Dust and crumbs must stay out of a toy's USB-C socket, and the part that closes it must not get lost when a child pulls it out to charge. The socket ends level with the floor of a recess of 13.6 × 7 mm in a rounded corner of the toy: the floor lies 6 mm under the flat back, but the recess is 5.8 mm deep along one long side, 4.7 mm in the middle and 2.1 mm along the other. The socket's mouth is 8.34 × 2.56 mm, its shell 8.94 × 3.26 mm, and its contact tongue begins 1.7 mm inside. The recess floor is 1.2 mm thick, with a 9.3 × 3.7 mm opening for the socket that runs on into a 2.8 mm wide slot, down to 7.6 mm below the socket's centre; behind that floor there are 12.7 mm of depth, under a circuit board whose edge lies 6.1 mm below that centre. Fingers may pull with 70 N; 100,000 are needed a year.

Plug, pull tab and tether are one piece of TPU, injection moulded, soft enough to seal and tough enough to be pulled.

The nose is 0.2 mm larger than the mouth each way, so it grips. It is 1.5 mm long and stops short of the contact tongue. The head covers the shell's edge. The tab ends 5.4 mm above the floor, with a lip for a fingernail. That is 0.6 mm short of the flat back, but at the rounded corner the tab stands out of the recess, by 0.7 mm in its middle and 1.4 mm at its outer edge; to lie wholly inside, it must end at 3.9 mm.

The tether, 2.6 × 1.2 mm, slides 10 mm through the slot until its 5.2 mm cross bar stops it, so the plug can hang aside of the cable. It runs 6.9 mm below the socket's centre and passes under the board. The head fits through the socket's opening, so the piece goes in from behind before the socket is mounted.

At 70 N the tether sees 70 / 3.12 = 22.4 MPa, its 1 mm thick link to the head sees 70 / 2.6 = 26.9 MPa, and the soft bar might fold. All three remain to be tested.

The model, in CadQuery:

```python
"""Port plug. A soft dust plug in the mouth of the USB-C socket. A finger draws it out by its tab; the tether slides after it as far as its cross bar, and bends aside for the cable.

The origin is the socket's centre, level with the recess floor; z points out of the recess, and y up."""

import cadquery as cq

LEAD_IN = 0.3
USB_SHELL = (3.26, 8.94)
USB_MOUTH = (2.56, 8.34)
PORT_HEAD, PORT_NOSE, PORT_TAB = 1, 1.5, (2.6, 1.2, 5.4, 1.2)  # the plug's pull tab: width, thickness, height, and its lip
TETHER, TETHER_DROP, TETHER_BAR, TETHER_SLIDE = (2.6, 1.2), 6.9, (5.2, 2), 10  # its section, how far it lies under the plug, its cross bar, and how far it draws out


def slab(corners, width):
    """An outline through corners (y, z, radius), drawn out to a width centred on x = 0."""
    body = (
        cq.Workplane("YZ")
        .workplane(offset=-width / 2)
        .polyline([(y, z) for y, z, _ in corners])
        .close()
        .extrude(width)
    )
    for y, z, r in corners:
        if r:
            body = body.edges(cq.selectors.NearestToPointSelector((0, y, z))).fillet(r)
    return body


(tab_w, tab_t, tab_h, lip), (wide, thick), (bar_w, bar_l) = PORT_TAB, TETHER, TETHER_BAR
back, bar = USB_SHELL[1] / 2 - 0.7, -1.2 - TETHER_SLIDE
tab = [(back - tab_t, 0.5, 0), (back, 0.5, 0), (back, tab_h, 0.5), (back - tab_t - lip, tab_h, 0.4), (back - tab_t - lip, tab_h - 1.1, 0.2), (back - tab_t, tab_h - 1.1, 0.3)]
strap = [(-TETHER_DROP - thick / 2, bar - 1, 0), (-TETHER_DROP + thick / 2, bar - 1, 0), (-TETHER_DROP + thick / 2, 0, 0.4), (-3, 0, 0), (-3, PORT_HEAD, 0), (-TETHER_DROP - thick / 2, PORT_HEAD, 1)]

head = (
    cq.Workplane("XY")
    .slot2D(USB_SHELL[1] + 0.2, USB_SHELL[0] + 0.2, 90)
    .extrude(PORT_HEAD + 0.2)
    .faces(">Z")
    .edges()
    .chamfer(0.2)
)
nose = (
    cq.Workplane("XY")
    .slot2D(USB_MOUTH[1] + 0.2, USB_MOUTH[0] + 0.2, 90)
    .extrude(-PORT_NOSE)
    .faces("<Z")
    .edges()
    .chamfer(LEAD_IN)
)
cross_bar = (
    cq.Workplane("XY", origin=(0, -TETHER_DROP, bar - bar_l))
    .rect(bar_w, thick)
    .extrude(bar_l)
    .edges("|Z")
    .fillet(0.4)
)

result = (
    head.union(nose)
    .union(slab(tab, tab_w))
    .union(slab(strap, wide))
    .union(cross_bar)
)
```
